What it does: closes the end of a shoulder drive on a hanging picking robot and keeps card dust and damp cloths off the motor.

- Datum: the drive's horizontal axis and the housing's end face.
- Housing: a round face 167 mm across, with a spigot 137.75 mm in diameter and 6 mm long. Four M5 threads lie at 78.5 mm radius, 15° above and below horizontal on both sides.
- Inside: the motor and its plugs reach 58 mm from the axis and 127 mm beyond the face.
- Service: it comes off whenever a motor is changed, with a hex key from the end.
- Load: knocks from people and cartons; no drive load.
- 450 a year.

This is a deep cup that gets knocked, so I want a rigid wall. A356 sand casting gives that without an expensive tool, and only the mouth and the screw seats are machined.

The wall is about 5 mm at its thinnest. The cavity is at least 66 mm in radius along its sides and ends 6 mm beyond the motor. Its rounded end still clears the plugs by 4 mm. At the mouth the outside matches the 167 mm housing, so the rim is thick enough for the screws and the seal. From there it narrows to 146 mm.

Four scallops lead a key straight to the screw heads, whose seats are 9 mm from the joint. A 138 mm bore fits over the spigot. Round it a rebate 1.55 mm deep holds a 2 mm O-ring, squeezed by 22% when the faces meet, so the joint closes metal to metal.

CAD program (CadQuery, mm):

```python
"""Capsule cover. z runs outward along the drive's horizontal axis, with the housing's end face at z = 124; y is up."""

import math
import cadquery as cq

CLEAR = {3: 3.4, 4: 4.5, 5: 5.5, 6: 6.6, 10: 11}
DRAFT = 1.2  # degrees, on the scallops; the long sides have 1.1 outside and 0.4 inside
BARREL_R = 83.5
SEAM_X = 124
SPIGOT_D = 138
SPIGOT_L = 6
REBATE_D = 143.4
REBATE_DEEP = 1.55
COVER_END, COVER_R, COVER_EDGE, COVER_WALL = 262, 73, 22, 5
COVER_BAND, COVER_WAIST = 142, 181  # where the taper begins and ends
COVER_SCREW_R, COVER_SCREW_ANGLE, COVER_SCREW_X, SCALLOP_D, SCREW_SEAT_D = 78.5, 15, 133, 9, 10
SLOPE = math.tan(math.radians(DRAFT))


def polar(r, angle):
    return r * math.cos(math.radians(angle)), r * math.sin(math.radians(angle))


def outline(*points):
    """A closed sketch through (u, v) points; a third number rounds that corner."""
    corners = [p[:2] for p in points]
    sketch = cq.Sketch().polygon(corners + corners[:1])
    for u, v, r in (p for p in points if len(p) == 3):
        sketch = sketch.reset().vertices(cq.selectors.NearestToPointSelector((u, v, 0))).fillet(r)
    return sketch.reset()


def turned(*points):
    """The outline through (radius, z) points, revolved about z."""
    return cq.Workplane("XZ").placeSketch(outline(*points)).revolve(360, (0, 0, 0), (0, 1, 0))


COVER_SCREWS = [polar(COVER_SCREW_R, side + way * COVER_SCREW_ANGLE) for side in (0, 180) for way in (-1, 1)]


def cover_outside():
    """The capsule, along z; its four scallops lead the screws to the flange."""
    end_r = COVER_R - (COVER_END - COVER_WAIST) * SLOPE * 0.9
    cover = turned(
        (0, SEAM_X),
        (BARREL_R, SEAM_X),
        (BARREL_R - 0.4, COVER_BAND, 60),
        (COVER_R, COVER_WAIST, 40),
        (end_r, COVER_END, COVER_EDGE),
        (0, COVER_END),
    )
    for x, y in COVER_SCREWS:
        scallop = (
            cq.Workplane("XY", origin=(0, 0, COVER_SCREW_X + 1.5))
            .transformed(rotate=(0, 0, math.degrees(math.atan2(y, x))))
            .center(COVER_SCREW_R + SCALLOP_D / 2, 0)
            .slot2D(2 * SCALLOP_D, SCALLOP_D)
            .extrude(COVER_WAIST + 12 - COVER_SCREW_X, taper=-DRAFT)
        )
        cover = cover.cut(scallop)
    return cover


def cover_room():
    r = COVER_R - COVER_WALL
    return turned(
        (0, SEAM_X),
        (r - 0.5, SEAM_X),
        (r - 1.5, COVER_END - COVER_WALL, COVER_EDGE - COVER_WALL),
        (0, COVER_END - COVER_WALL),
    )


seam = cq.Workplane("XY", origin=(0, 0, SEAM_X))
screw_seats = cq.Workplane("XY", origin=(0, 0, COVER_SCREW_X))

cover = (
    cover_outside()
    .cut(cover_room())
    .cut(seam.circle(REBATE_D / 2).extrude(REBATE_DEEP))
    .cut(seam.circle(SPIGOT_D / 2).extrude(SPIGOT_L + 0.5))
    .cut(seam.pushPoints(COVER_SCREWS).circle(CLEAR[5] / 2).extrude(COVER_SCREW_X - SEAM_X))
    .cut(screw_seats.pushPoints(COVER_SCREWS).circle(SCREW_SEAT_D / 2).extrude(COVER_END - COVER_SCREW_X))
)

result = cover
```
